- One of two upright plates of a cantilever arm that carries a tilting head on a lift carriage.
- Datum: the carriage's front face and the tilt axis' height.
- The end plate's inner face is 251 mm out. It reaches from 100 mm below the axis to 106 mm above. Its M10 threads for the head go right through, 66 mm from the arm's middle and 80 mm above and below the axis.
- A 19 mm plate for the lift's nut is welded between the two upright plates, at the axis' height, over the first 87 mm. A 6.35 mm top plate is welded onto their upper edges from 179 mm out to the end plate.
- This plate's inner face is 53 mm from the arm's middle. Carriage screws sit in 15 mm counterbores, 68 mm from the middle and 70 mm above and below the axis. They go in after welding.
- A bundle of cables leaves sideways 209 mm out, 10 mm up, through a 40 mm bush. An M5 clip sits 229 mm out, 60 mm up.
- Load at the carriage: 455 N m and 0.8 kN on each plate.
- Slurry and sand. 240 a year.

The carriage screws shape this plate. Their counterbores reach inward to 60.5 mm from the arm's middle, and a 9.5 mm plate reaches out to 62.5 mm, so at full height it would cover them. For the first 33 mm it is therefore only 110 mm high, which ends 7.5 mm short of the counterbores. It then widens to 183 mm by 107 mm out and meets the end plate with 13 mm left below for a weld. Above, the top plate lies on its edge.

The end plate's M10 threads reach in to 61 mm from the arm's middle, and this plate's outer face is at 62.5 mm, so an outside weld at full height would run into them. Outside, weld only the 140 mm between the threads, from 70 mm below the axis to 70 mm above; inside, weld the full height.

The narrow root is also the most loaded place. Its section modulus is 9.53 × 110² / 6 = 19,200 mm³, so 455 N m gives 24 MPa. That is low for S235, and it keeps the arm stiff.

It is laser-cut flat, with the 40 mm cable hole in the deep part, where it costs little strength. The M5 threads go right through, so the same plate serves on either side of the arm. A second M5 thread, 217 mm out, is a spare for another clip.

CAD program (FreeCAD, mm):

```python
"""Arm side. The carriage's front face lies at x = 323.05, the tilt axis' height at z = 0, the middle of the plate's thickness at y = 0."""

import math
import FreeCAD as App
import Part
from FreeCAD import Vector

PLATE_10 = 9.53
PLATE_16 = 15.88
PLATE_19 = 19.05
SEAT_DEPTH = 1  # milled off a plate where a ring, rail or block sits
FACED_19 = PLATE_19 - SEAT_DEPTH
RAIL_X = 260
BLOCK_H = 45
CARRIAGE_X = RAIL_X + BLOCK_H
ARM_ROOT_X, ARM_END_X = CARRIAGE_X + FACED_19, 590
ARM_LOW = -87
ARM_TOP = 96
ARM_TAPER_X = 430
ARM_ROOT_H, ARM_NECK_X = 110, 356  # the neck leaves room for the carriage screws
ARM_PORT_X, ARM_PORT_Z, ARM_PORT = 532, 10, 40
ARM_SCREW_X, ARM_SCREW_Z = 540, -22  # a screw shuts a spare thread for a clip
CLIP_OFFSET = 15
ARM_CLIP = (537, 60, 180, 20)
RIGHT = Vector(0, -1, 0)


def polar(r, angle):
    return (r * math.cos(math.radians(angle)), r * math.sin(math.radians(angle)))


def bore(shape, places, d, depth):
    return shape.cut([Part.makeCylinder(d / 2, depth, place, RIGHT) for place in places])


def clip_spot(clip, y):
    """The screw of a clip, on a face at that y."""
    x, z, bearing, _ = clip
    dx, dz = polar(CLIP_OFFSET, bearing)
    return Vector(x - dx, y, z - dz)


end, neck = ARM_END_X - PLATE_16, [(ARM_ROOT_X, ARM_ROOT_H / 2), (ARM_NECK_X, ARM_ROOT_H / 2)]
outline = [(x, -z) for x, z in neck] + [(ARM_TAPER_X, ARM_LOW), (end, ARM_LOW), (end, ARM_TOP), (ARM_TAPER_X, ARM_TOP)] + neck[::-1]
points = [Vector(x, PLATE_10 / 2, z) for x, z in outline]
side = Part.Face(Part.makePolygon(points + points[:1])).extrude(RIGHT * PLATE_10)
side = bore(side, [Vector(ARM_PORT_X, PLATE_10 / 2, ARM_PORT_Z)], ARM_PORT, PLATE_10)
side = bore(side, [clip_spot(ARM_CLIP, PLATE_10 / 2), Vector(ARM_SCREW_X, PLATE_10 / 2, ARM_SCREW_Z)], 5, PLATE_10)

result = side
Part.show(result)
```
